The tail of a 14 g flapping bird hangs on one thin tube. This part joins them and sets the tail's angle. Datum: the tube's axis, at the rear face of the wing anchor.

1. Tube: 1.5 mm carbon, projecting 7.4 mm aft.
2. Anchor: a 1.22 mm hole, 2.9 mm deep, lies 3.2 mm above the axis, to stop the tail rolling round the tube.
3. Lower wing film: its underside is 5.9 mm above the axis and reaches 5.6 mm aft. It may rest on this part.
4. Tailplane: 0.8 mm foam sheet. Its underside starts 7.5 mm aft and 5.2 mm up, and rises 14°. From 4 to 10 mm along it has a slot 2 mm wide.
5. Fin: 2 mm foam, standing over that slot, with a notch that ends 2.0 mm above the tailplane's underside, and a tab in a second slot, 35 to 49 mm along the tailplane.
6. Air load on the tail: about 0.05 N, 45 mm along it.

200,000 a year.

Foam sheet can't be held at a point, so the tailplane gets a shoe 5 mm wide, 13 mm long and 1 mm thick, moulded at 14°. A tenon rises from it through the tailplane's slot and on into the fin's notch, with 0.05 mm for glue. It places the tailplane, and the fin fore and aft. The tenon is as thick as the fin, so the notch is open at both sides, and it's the fin's tab that holds it sideways.

The tube's socket is 3.5 mm in outside diameter and takes all 7.4 mm of the tube, closed by a 1 mm end. The air load's moment, about 2 N mm, spreads over that length. A round socket can't stop roll, so a 1.2 mm peg, 1.8 mm long, enters the anchor's hole.

A web, as thick as the peg, joins socket, peg and shoe. Its top edge passes just under the wing film and stops it sagging. Behind the film that edge slopes down, and reaches the level of the shoe's top 0.2 mm ahead of the shoe's front edge, which leaves room for a foam sheet cut a little long. If it met the shoe 0.6 mm behind the front edge, it would stand 0.27 mm above the shoe there and cut into the tailplane's nose.

ABS moulds and glues easily. The mould parts on the web, and one slide forms the tube's bore.

The part in build123d (millimetres):

```python
"""Tail mount. A socket on the boom, a peg in the anchor, a web that bears the lower film, and a shoe that sets the tail's angle and whose tenon carries the fin.
The boom is the brief's tube. Y runs aft and Z up from the wing pivot, at the wings' leading edge; the brief's datum lies at Y = 81, Z = -6.8."""

import math
from build123d import *

LEAD_IN = 0.2  # at the mouths of the small bores
FILM_T = 0.05
SPAR_D = 0.8
SPAR_OFFSET = 1.25  # upper and lower spars lie this far each side of a line through the pivot
FILM_OFFSET = SPAR_OFFSET - SPAR_D / 2 - FILM_T  # from the pivot to the inner face of each layer
ROD_D = 1.5
BOOM_Y, BOOM_L, BOOM_Z = 3.4, 85, -6.8
GLUE_PLAY = 0.05
TAIL_Y, TAIL_Z, TAIL_ANGLE = 87.5, -1.8, 14
TAIL_NOSE = 1
TENON, TENON_H = (5, 11), 2  # from the mount through the tailplane into the fin
FIN_T = 2
ANCHOR_END = 81
KEY_D, KEY_L, KEY_Z = 1.2, 1.8, -3.6  # the mount's peg in the anchor, which squares the tail to the wings
MOUNT_R, MOUNT_WALL, SHOE = 1.75, 1, (5, 14)


def tan(degrees):
    return math.tan(math.radians(degrees))


def bore(d, depth, lead_in=LEAD_IN, draft=0.0):
    """A hole down from z = 0, d at its floor, with a chamfered mouth; to subtract."""
    mouth = d / 2 + (depth - lead_in) * tan(draft)
    with BuildPart(mode=Mode.PRIVATE) as hole:
        with BuildSketch(Plane.XZ):
            Polygon((0, 0), (0, -depth), (d / 2, -depth), (mouth, -lead_in), (mouth + lead_in, 0), align=None)
        revolve(axis=Axis.Z)
    return hole.part


TAIL = Pos(0, TAIL_Y, TAIL_Z) * Rot(X=TAIL_ANGLE)


def on_tail(along, off):
    """(y, z) of a point along the tailplane and off its underside."""
    point = (TAIL * Pos(0, along, off)).position
    return Vector(point.Y, point.Z)


def boom_socket():
    return Location((0, ANCHOR_END, BOOM_Z), (90, 0, 0)) * bore(ROD_D + 0.02, BOOM_Y + BOOM_L - ANCHOR_END, draft=0.6)


end = BOOM_Y + BOOM_L + MOUNT_WALL
ledge = -FILM_OFFSET - 0.25
with BuildPart() as mount:
    with BuildSketch(Plane.XZ.offset(-ANCHOR_END)):
        with Locations((0, BOOM_Z)):
            Circle(MOUNT_R)
    extrude(amount=ANCHOR_END - end)
    with BuildSketch(Plane.YZ):  # web; its top edge comes down just ahead of the tailplane's nose
        Polygon((ANCHOR_END, BOOM_Z), (end, BOOM_Z - 0.5), on_tail(TENON[1], -MOUNT_WALL), on_tail(TENON[1], 0), on_tail(TAIL_NOSE - 0.2, 0), (TAIL_Y - 0.5, ledge), (ANCHOR_END, ledge), align=None)
    extrude(amount=KEY_D / 2, both=True)
    with BuildSketch(Plane.XZ.offset(-ANCHOR_END)):
        with Locations((0, KEY_Z)):
            Circle(KEY_D / 2)
    extrude(amount=KEY_L)
    chamfer(mount.edges().sort_by(Axis.Y)[0], LEAD_IN)
    with BuildSketch(Plane(TAIL)):
        with Locations((0, (TAIL_NOSE + SHOE[1]) / 2)):
            RectangleRounded(SHOE[0], SHOE[1] - TAIL_NOSE, 2)
    extrude(amount=-MOUNT_WALL)
    with BuildSketch(Plane(TAIL)):
        with Locations((0, sum(TENON) / 2)):
            Rectangle(FIN_T - GLUE_PLAY, TENON[1] - TENON[0] - GLUE_PLAY)
    extrude(amount=TENON_H - GLUE_PLAY / 2)
    chamfer(mount.faces().filter_by(Plane(TAIL)).sort_by(Axis.Z)[-1].edges(), 0.3)
    add(boom_socket(), mode=Mode.SUBTRACT)

result = mount.part
```
